Two wheels hang on this member, one at each end, and it turns with one half of the robot about a cross axle through its middle. x along, y outward, z up, from its centre.

- From each end a suspension slider goes in. With shims it fills 70 wide by 140 high, x 100–238, and is held by M8 screws at x 160 and 210: floor y ±20, roof y 0.
- The damper and cables near x ±140 must be reached from outside. Hatches 176 × 108 at x ±141 have M5 screws at ±69, ±37.
- Inner side: an 80 sleeve in the middle; spacers at x ±192 with cables at (±195, 28).
- Outer side: a 47 bearing goes in at the middle, under a boss with four M6 on 64 from 15°.
- Each wheel, up to 580 out: 1.5 kN up, 1.05 kN along at the ground, 780 below.

Weather: wet. 40 a year.

The sliders need a straight channel, 70 by 140, and box section gives just that: 80 by 150 outside with 5 mm walls. I saw it to 480, which covers both sliders, and mill the openings.

At the middle the worst moment is 1,500 × 0.58 + 1,050 × 0.78 = 1.7 kN m. With the sleeve's and the bearing's holes taken off, that makes about 20 MPa. So 6061-T6 has plenty in hand, even where welding softens it.

Each hatch covers a window of 116 by 88, through which the damper and the cables can be reached. The hatch lies 0.5 mm deep in a milled recess that places it. In the outer wall a 48 mm hole lets the bearing in, with four holes round it for the boss. The inner wall has an 80.3 hole for the sleeve and two of 32 for the cables.

The part in OpenSCAD (millimetres):

```openscad
// Beam.

$fn = 96;
eps = 0.01;

CLEARANCE_6 = 6.6;
CLEARANCE_8 = 9;

// Evenly spaced spots on a pitch circle.
function pitch_circle(d, count, start = 0) =
    [for (k = [0 : count - 1]) d / 2 * [cos(start + 360 * k / count), sin(start + 360 * k / count)]];

function grid(xs, ys) = [for (x = xs, y = ys) [x, y]];

function both(values) = [for (v = values, sign = [1, -1]) sign * v];

WHEELBASE = 1060;
LINK_L = 110;
LINK_REACH = 150;
ROOT_X = WHEELBASE / 2 - LINK_REACH - LINK_L;
FLOOR_SCREW_Y = 20;
SETTING_SCREWS = [-60, -110];
BEAM_L = 480;
BEAM_H = 150;
BEAM_W = 80;
BEAM_WALL = 5;
HATCH_X = 141;
HATCH_L = 176;
HATCH_H = 108;
HATCH_R = 14;
HATCH_SINK = 0.5;
HATCH_SCREWS = grid(both([69]), both([37]));
BOSS_SCREWS = pitch_circle(64, 4, 15);
SLEEVE_D = 80;
HARNESS_X = 195;
HARNESS_Z = 28;
HARNESS_HOLE = 30;
OUTER_BALL_D = 47;

HARNESS_SPOTS = grid(both([HARNESS_X]), [HARNESS_Z]);

// A centred rectangle with rounded corners.
module panel(l, h, radius) {
    offset(r = radius)
        square([l - 2 * radius, h - 2 * radius], center = true);
}

// A panel sunk into the back face, centred at x.
module recess(x, l, h, radius, depth) {
    translate([x, BEAM_W / 2 + eps, 0])
        rotate([90, 0, 0])
            linear_extrude(depth + eps)
                panel(l, h, radius);
}

// Holes at x-z spots, through the wall that starts at y.
module drill_y(spots, y, d) {
    for (p = spots)
        translate([p[0], y - eps, p[1]])
            rotate([-90, 0, 0])
                cylinder(d = d, h = BEAM_WALL + 2 * eps);
}

// Holes at x-y spots, through the wall that starts at z.
module drill_z(spots, z, d) {
    for (p = spots)
        translate([p[0], p[1], z - eps])
            cylinder(d = d, h = BEAM_WALL + 2 * eps);
}

module beam_tube() {
    rotate([90, 0, 90])
        linear_extrude(BEAM_L, center = true)
            difference() {
                panel(BEAM_W, BEAM_H, BEAM_WALL);
                square([BEAM_W - 2 * BEAM_WALL, BEAM_H - 2 * BEAM_WALL], center = true);
            }
}

module beam() {
    back = BEAM_W / 2 - BEAM_WALL;
    front = -BEAM_W / 2;
    settings = both([for (s = SETTING_SCREWS) ROOT_X + s]);

    difference() {
        beam_tube();

        for (x = both([HATCH_X])) {
            recess(x, HATCH_L + 1.2, HATCH_H + 1.2, HATCH_R + 0.6, HATCH_SINK);
            recess(x, 116, 88, HATCH_R, BEAM_WALL + eps);
            drill_y([for (p = HATCH_SCREWS) [x + p[0], p[1]]], back, 5);
        }
        drill_y([[0, 0]], back, OUTER_BALL_D + 1);
        drill_y(BOSS_SCREWS, back, CLEARANCE_6);
        drill_y([[0, 0]], front, SLEEVE_D + 0.3);
        drill_y(HARNESS_SPOTS, front, HARNESS_HOLE + 2);
        drill_z(grid(settings, [0]), BEAM_H / 2 - BEAM_WALL, CLEARANCE_8);
        drill_z(grid(settings, both([FLOOR_SCREW_Y])), -BEAM_H / 2, CLEARANCE_8);
    }
}

beam();
```
